- A sleeve that keeps hands and broken specimens off the load cell of a tensile tester. It must never touch the cell, or it would carry part of the measured force.
- Datum: load axis at the underside of the arm; x right, y rear, depths downward.
- Spacer, depth 0 to 8 mm: 46 × 36.9 mm, with M3 threads in its rear edge at x ±15, depth 4 mm.
- Cell, depth 8 to 78 mm: 51 mm wide, 20 mm thick. A lead leaves its right side at depth 41 mm through a gland 11.5 mm long: 8 mm across flats, then 6 mm round for its last 3 mm. The cell goes in from below with its lead on.
- Adapter under the cell: 37 mm in diameter from depth 82 mm.
- A socket bracket begins at y 24.5.
- Knocks by hand only; indoors. 300 a year.

The cell needs a light shell all round it that hangs from the spacer alone. A closed section, extruded and sawn to length, has no seam and needs no bending. A year's guards take 300 × 0.078 = 23 m of it.

- **Section:** 73 × 40.5 mm outside with 1.5 mm walls and bevelled corners. The inside is 37.5 mm deep, which gives 0.6 mm of play over the 36.9 mm spacer. Extruded aluminium keeps such a depth to about ±0.3 mm, and paint on both inner faces takes up to 0.2 mm more, so at least 0.1 mm is left; a 37 mm inside could come out 0.4 mm too shallow to go on. The screws draw the rear wall against the spacer, which sets the guard 0.3 mm forward. That leaves about 8.5 mm behind the cell, 9 mm before it and 9.5 mm at each side.
- **Length:** 78 mm, from the arm to the cell's lower face. It ends 4 mm above the adapter's 37 mm body, which would rub in a sleeve that reached it.
- **Slot:** 9 mm wide in the right side and open at the bottom, so the cell slides in with its lead attached. The gland's round end passes with 1.2 mm behind it and 1.8 mm before it. The slot runs 61 mm up.
- **Fixing:** two M3 screws through the rear wall into the spacer. They go in before the spacer is put under the arm, where the socket bracket leaves only 4.5 mm behind the wall.

It is painted red.

The model, in FreeCAD:

```python
"""Cell guard. The origin lies in the guard's middle at its lower end, with z up; the arm's underside is at z = 78, and the load axis 0.3 behind the origin."""

import math

import FreeCAD as App
import Part
from FreeCAD import Vector

CELL_H = 70
SPACER_T = 8
GUARD_W, GUARD_D, GUARD_CORNER, GUARD_WALL, GUARD_SLOT = 73, 40.5, (11, 8), 1.5, (9, 61)  # inside, 0.6 deeper than the spacer, for the extrusion's scatter and the paint
GUARD_SCREW_X = 15
UP = Vector(0, 0, 1)
BACK = Vector(0, 1, 0)
CLEAR = {3: 3.4, 3.5: 3.9, 4: 4.5, 5: 5.5, 6: 6.6, 8: 9, 10: 11, 12: 13}  # ISO 273


def drill(shape, points, way, diameter, depth):
    """Drills at the points, into the face that looks the given way."""
    return shape.cut([Part.makeCylinder(diameter / 2, depth, p, way * -1) for p in points])


def guard_section(inset):
    (cut_x, cut_y), x, y = GUARD_CORNER, GUARD_W / 2, GUARD_D / 2
    quarter = [(x, y - cut_y), (x - cut_x, y)]
    outline = [*quarter, *[(-a, b) for a, b in quarter[::-1]], *[(-a, -b) for a, b in quarter], *[(a, -b) for a, b in quarter[::-1]]]
    points = [Vector(a, b, 0) for a, b in outline]
    radius = 6

    # The corner arcs keep their centres when the section is inset
    arcs = []
    for i, p in enumerate(points):
        before = (points[i - 1] - p).normalize()
        after = (points[(i + 1) % len(points)] - p).normalize()
        half = before.getAngle(after) / 2
        inward = (before + after).normalize()
        centre = p + inward * (radius / math.sin(half))
        tangent = radius / math.tan(half)
        start = (p + before * tangent - centre).normalize()
        end = (p + after * tangent - centre).normalize()
        arcs.append([centre + d * (radius - inset) for d in (start, inward * -1, end)])

    edges = []
    for i, arc in enumerate(arcs):
        edges.append(Part.Arc(*arc).toShape())
        edges.append(Part.LineSegment(arc[2], arcs[(i + 1) % len(arcs)][0]).toShape())
    return Part.Face(Part.Wire(edges))


wide, long = GUARD_SLOT
guard = guard_section(0).extrude(UP * (CELL_H + SPACER_T))
guard = guard.cut(guard_section(GUARD_WALL).extrude(UP * (CELL_H + SPACER_T)))

# Slot in the +x wall, open at the bottom
low_a, low_b = Vector(0, -wide / 2, 0), Vector(0, wide / 2, 0)
high_a, high_b = Vector(0, -wide / 2, long - wide / 2), Vector(0, wide / 2, long - wide / 2)
slot = Part.Wire([
    Part.LineSegment(low_a, low_b).toShape(),
    Part.LineSegment(low_b, high_b).toShape(),
    Part.Arc(high_b, Vector(0, 0, long), high_a).toShape(),
    Part.LineSegment(high_a, low_a).toShape(),
])
guard = guard.cut(Part.Face(slot).extrude(Vector(GUARD_W, 0, 0)))

guard = drill(guard, [Vector(x, GUARD_D / 2, CELL_H + SPACER_T / 2) for x in (-GUARD_SCREW_X, GUARD_SCREW_X)], BACK, CLEAR[3], GUARD_WALL)

result = guard
Part.show(result)
```
